For lifting a hot 0.9 kg block out of a heater with its glass tubes in place, a rod is needed between the block and a ball knob.

- The block has an M4 thread, 10 mm deep, with a 5.2 mm countersink. The knob has an M4 thread 6 mm deep and is 16 mm across, its centre 7 mm from its flat base.
- Tube rims stand 100 mm above the block's top. The nearest is 6.3 mm from the thread's axis. Fingers need 20 mm between rims and knob.
- A sideways knock of 10 N at the knob must not bend it.
- It parks level in two 8.5 mm holes, in 0.9 mm sheets 43 mm apart, and must not slide out. The knob's end may reach 63 mm beyond the nearer sheet.
- Hot, wet bench; 1,500 a year.

Between its shoulders the rod measures 122 mm, which puts the knob 22 mm above the rims. With threads of 5.5 and 7.5 mm it is 135 mm long. Stainless 303 turns and threads cleanly and needs no coating.

The knock calls for a shoulder. It acts 129 mm above the block: 1,290 N·mm. Carried by the 3 mm neck behind the thread alone, that would be 1,290 / 2.65 mm³ = 487 MPa, and the neck would bend. A 7.94 mm bar gives a shoulder that seats on the block outside the countersink. The neck then mainly takes a pull of 1,290 / 3.97 = 325 N, or 46 MPa, provided the tool is screwed down tight. The bar still passes the nearest rim by 2.3 mm.

A groove 2 mm wide and 0.7 mm deep, 44 mm from the knob end, drops onto the nearer sheet and stops the parked rod from sliding.

The model, in OpenSCAD:

```openscad
// Tool rod. Lifting tool, M4 at both ends

$fn = 96;

ROD_D = 7.938;  // 5/16 inch bar; it carries the knob 22 above the tubes, and its shoulders take a side push past the thread's neck
ROD_L = 135;
ROD_RELIEF = [3, 1.3];
KNOB_THREAD = 5.5;
BLOCK_THREAD = 7.5;
GROOVE_W = 2;
GROOVE_DEEP = 0.7;
GROOVE_AT = 44;

neck = ROD_RELIEF[0] / 2;
wide = ROD_RELIEF[1];
r = ROD_D / 2;
a = GROOVE_AT - GROOVE_W / 2;
b = GROOVE_AT + GROOVE_W / 2;

// (radius, z) corners of a threaded end, from its tip to the shoulder at z
function end_points(z) = [
    [0, 0], [1.5, 0], [2, 0.5], [2, z - wide],
    [neck, z - wide], [neck, z], [r, z]
];

near = end_points(KNOB_THREAD);
far = end_points(BLOCK_THREAD);

rotate_extrude()
    polygon(concat(
        near,
        [[r, a], [r - GROOVE_DEEP, a], [r - GROOVE_DEEP, b], [r, b]],
        [for (i = [len(far) - 1 : -1 : 0]) [far[i][0], ROD_L - far[i][1]]]
    ));
```
